- Covers the encoder board at the back of a servo motor, inside a closed machine: it keeps fingers, wires and grease off.
- Datum: the board's underside, lying on a round metal face 40 across; z away from the motor, mm.
- Board: 34 diameter, 1.6 thick.
- Two brass standoffs, 4 across flats, clamp the board at x = ±13.5. Their tops are at z = 7.6, with M2 threads 4 deep.
- A cable plug leaves the board toward +y and needs an opening 12 wide.
- Room: 46 across, 16 high, screw heads included.
- It can reach 95 °C. The board's clamping must never depend on this cover.
- It carries no load but a brush of the hand.
- 400 a year.

With 400 a year and no load, a mould isn't needed: the cap is sintered in PA12 nylon, which forms the walls, bosses and side opening in one go.

Nylon creeps at 95 °C, so it must stay out of the board's clamping. The cap stands on the brass standoffs, and its rim ends 0.6 mm above the metal face. If the nylon settles, the board stays tight.

It is 40 mm across with 2 mm walls, which leaves 1 mm round the board. The roof's top is at z = 11. Two 5 mm bosses reach down from the roof to the standoffs at z = 7.6. An M2 × 6 screw passes 3.4 mm of nylon and has 2.6 mm of thread in the brass.

A window 13 mm wide is cut through the +y wall up to the roof, so the cap goes on with the cable already plugged in.

CAD program (CadQuery, mm):

```python
"""Encoder cap."""

import cadquery as cq

CLEARANCE = {2: 2.4, 3: 3.4, 4: 4.5, 5: 5.5, 8: 9}

BOARD_T = 1.6
BOARD_SCREWS = [(27 / 2, 0), (-27 / 2, 0)]
CAP_D, CAP_H, CAP_WALL, CAP_GAP, CAP_WINDOW_W = 40, 11, 2, 0.6, 13
STANDOFF_L = 6

cap = (
    cq.Workplane("XY", origin=(0, 0, CAP_GAP))
    .circle(CAP_D / 2)
    .extrude(CAP_H - CAP_GAP)
    .faces(">Z")
    .edges()
    .chamfer(1)
)
cavity = (
    cq.Workplane("XY", origin=(0, 0, CAP_GAP))
    .circle(CAP_D / 2 - CAP_WALL)
    .extrude(CAP_H - CAP_WALL - CAP_GAP)
)
# bosses that stand on the standoffs
bosses = (
    cq.Workplane("XY", origin=(0, 0, BOARD_T + STANDOFF_L))
    .pushPoints(BOARD_SCREWS)
    .circle(5 / 2)
    .extrude(CAP_H - 1 - BOARD_T - STANDOFF_L)
)
screw_holes = cq.Workplane("XY").pushPoints(BOARD_SCREWS).circle(CLEARANCE[2] / 2).extrude(CAP_H)
# window for the plug
window = (
    cq.Workplane("XY", origin=(0, CAP_D / 4, 0))
    .box(CAP_WINDOW_W, CAP_D - CAP_D / 4, CAP_H - CAP_WALL, centered=(True, False, False))
)

result = cap.cut(cavity).union(bosses).cut(screw_holes).cut(window)
```
